We need the weather cover for the radar on the drone's nose. The radar's array turns about a vertical axis. Its sweep is 80 mm across and its top is 115 mm above the datum, which is the floor of the seat in the radar's base.

That seat is a round recess, 102.2 mm across and 3 mm deep, and the cover must close watertight in it. Nothing limits the height above.

The radar works at 24 GHz and looks out all round through the side wall, so no metal, ribs or screws may stand there. The cover lives in full sun, rain, fertiliser dust and hose water. It weighs on the nose, so keep it light. 20,000 a year.

Sun and a clear view for the radar point to an unpainted plastic. ASA stands weather without a coat, and a plain cup can be injection moulded from a gate in the middle of its roof, away from the beam.

The cup is 102 mm across at its foot, which leaves 0.1 mm all round in the seat for glue, and 131 mm high. At the array's top the inside radius is 47.8 mm against a sweep of 40, and the roof is 14 mm higher. The side has 0.6° of draft, and the roof's edge is rounded by 6 mm.

The wall is 2 mm everywhere. That is near a quarter wave in this plastic at 24 GHz, where reflection is greatest, about 1 dB each way. A half-wave wall of about 3.7 mm would pass more, but add some 90 g. I choose the light one, and the range must be tested.

CAD program (build123d, mm):

```python
"""Front radome."""

import math
from build123d import *

ADD = Mode.ADD
Z = Vector(0, 0, 1)


def tan(degrees):
    return math.tan(math.radians(degrees))


WALL = 2
RADOME_D = 102
RADOME_H = 128


def spot(place, *point):
    return (place * Pos(*point)).position


def heading(place, way):
    return spot(place, *way) - place.position


def outline(points, r=0):
    """A sketch through these corners, rounded by r or by a corner's third number."""
    corners = [p[:2] for p in points]
    clockwise = sum(a[0] * b[1] - a[1] * b[0] for a, b in zip(corners, corners[1:] + corners[:1])) < 0
    with BuildSketch() as sketch:
        Polygon(*(corners[::-1] if clockwise else corners), align=None)
        for p in points:
            if radius := (p[2] if len(p) > 2 else r):
                fillet(sketch.vertices().sort_by_distance((*p[:2], 0))[0], radius)
    return sketch.face()


def turned(profile, place=Location(), mode=ADD):
    """Revolves a (radius, z) profile about the z axis of a place."""
    return revolve(place * (Plane.XZ * outline(profile)), Axis(place.position, heading(place, Z)), mode=mode)


def radome(d, height):
    top = d / 2 - height * tan(0.6)
    turned([(d / 2, 0), (top, height, 6), (0, height), (0, height - WALL), (top - WALL, height - WALL, 4), (d / 2 - WALL, 0)])


with BuildPart() as dome:
    radome(RADOME_D, RADOME_H + 3)

result = dome.part
```
